Swinging up to 93° on the tail of a dividing head's spindle, this piece joins the hand lever, which brings 100 N at 217 mm, to the cam plate that carries the drive pawl. Rearward from the shoulder of the 39.96 mm tail, the cam plate's back lies at -18.5 mm, with a 76 mm bore and four M6 threads on a 90 mm circle at 45°; a fixed cover with a 70 mm bore lies from 7.5 to 25.5 mm, and the lever seats at 32 mm with four M6 screws on a 56 mm circle at 89°. A wheel hub and nut, up to 65 mm across, turn inside from -30 to -2 mm, a 36 x 2.5 mm O-ring sits in the tail at 26 mm, coolant must stay behind the cover, a 120 mm circle is free ahead of it, and 1,000 are needed a year.

The lever's torque, 100 N x 217 mm = 22 N m, has to pass round a nut and out through a sealed cover. A stepped sleeve does that, turned from cast iron bar, which slides well on the greased steel tail.

A 67 mm chamber surrounds nut and hub, with 5.5 mm of wall outside it. The flange is 102 mm across and the neck 78 mm, so 10 mm screw heads on the 90 mm circle have 1 mm to spare on each side. A 3 mm spigot centres the cam plate.

Bore and journal are turned in one chucking, so the sleeve runs true on the tail and in the cover. Steps at both ends leave 0.25 mm of float against tail shoulder and cover. The bore's mouth opens to 41.6 mm, so it slips over the 41 mm O-ring without cutting it.

A groove in the journal holds a second O-ring inside the cover.

The part in FreeCAD (millimetres):

```python
"""Carrier. Its bore and journal are packed with grease behind their O-rings.

z points forward, and the shoulder of the spindle's tail lies at z = -113; angles are as seen from the front.
"""

import FreeCAD as App
import Part
from FreeCAD import Vector
from math import cos, radians, sin

COVER_Y = 120
RUN = 0.04  # running clearance on a diameter
TAIL_D = 40
TAIL_Y = 113
CAP_M = 20
CAM_Y = 83.5
CAM_THICK = 11
CAM_BORE = 76
CARRIER_FLANGE, CARRIER_CIRCLE, SPIGOT = (102, 10), 90, 3
CARRIER_D, CARRIER_JOURNAL, NUT_ROOM, FLOAT = 78, 70, 67, 0.25
ORING, ORING_Y, ORING_GROOVE = (66, 2.5), 134, 3.15
GASKET = (170, 0.5)
LEVER_ANGLE = 44
LEVER_Y = 145
LEVER_CIRCLE = 56
M6_CLEAR = 6.6
TAP_DRILL = {4: 3.3, 5: 4.2, 6: 5, 8: 6.8, 10: 8.5, 12: 10.2, CAP_M: 18.5}


def polar(radius, angle):
    return radius * cos(radians(angle)), radius * sin(radians(angle))


def bolt_circle(diameter, count, start=0):
    return [polar(diameter / 2, start + 360 * k / count) for k in range(count)]


def section(points):
    """Half section (radius, z) of a turned piece."""
    corners = [Vector(r, 0, z) for r, z in points]
    return Part.Face(Part.makePolygon(corners + corners[:1]))


def drilled(d, depth, mouth=None, mouth_depth=0):
    """Blind hole down from z = 0 with the drill's point; its mouth is tapped or reamed."""
    top = [(mouth / 2, 0), (mouth / 2, -mouth_depth), (d / 2, -mouth_depth)] if mouth else [(d / 2, 0)]
    profile = section([(0, 0), *top, (d / 2, -depth), (0, -depth - 0.3 * d)])
    return profile.revolve(Vector(0, 0, 0), Vector(0, 0, 1), 360)


def tapped(m, depth):
    return drilled(TAP_DRILL[m], depth + 3, m, depth)


CARRIER_Y = CAM_Y + CAM_THICK
COVER_FRONT = COVER_Y + GASKET[1]

spigot, journal, groove = CAM_BORE / 2 - RUN, (CARRIER_JOURNAL - RUN) / 2, (ORING_Y - ORING_GROOVE / 2, ORING_Y + ORING_GROOVE / 2)
outline = [(NUT_ROOM / 2, CARRIER_Y - SPIGOT), (spigot, CARRIER_Y - SPIGOT), (spigot, CARRIER_Y), (CARRIER_FLANGE[0] / 2, CARRIER_Y),
           (CARRIER_FLANGE[0] / 2, CARRIER_Y + CARRIER_FLANGE[1]), (CARRIER_D / 2, CARRIER_Y + CARRIER_FLANGE[1]), (CARRIER_D / 2, COVER_FRONT - FLOAT),
           (journal, COVER_FRONT - FLOAT), (journal, groove[0]), (ORING[0] / 2, groove[0]), (ORING[0] / 2, groove[1]), (journal, groove[1]),
           (journal, LEVER_Y - 1), (journal - 1, LEVER_Y), (TAIL_D / 2, LEVER_Y), (TAIL_D / 2, TAIL_Y + FLOAT + 2),
           (TAIL_D / 2 + 0.8, TAIL_Y + FLOAT), (NUT_ROOM / 2, TAIL_Y + FLOAT)]
carrier = section([(r, -y) for r, y in outline]).revolve(Vector(0, 0, 0), Vector(0, 0, 1), 360)
for x, y in bolt_circle(CARRIER_CIRCLE, 4, 45):
    carrier = carrier.cut(Part.makeCylinder(M6_CLEAR / 2, CARRIER_FLANGE[1], Vector(x, y, -CARRIER_Y), Vector(0, 0, -1)))
for x, y in bolt_circle(LEVER_CIRCLE, 4, LEVER_ANGLE + 45):
    hole = tapped(6, 15).rotated(Vector(0, 0, 0), Vector(1, 0, 0), 180)
    carrier = carrier.cut(hole.translated(Vector(x, y, -LEVER_Y)))

result = carrier
Part.show(result)
```
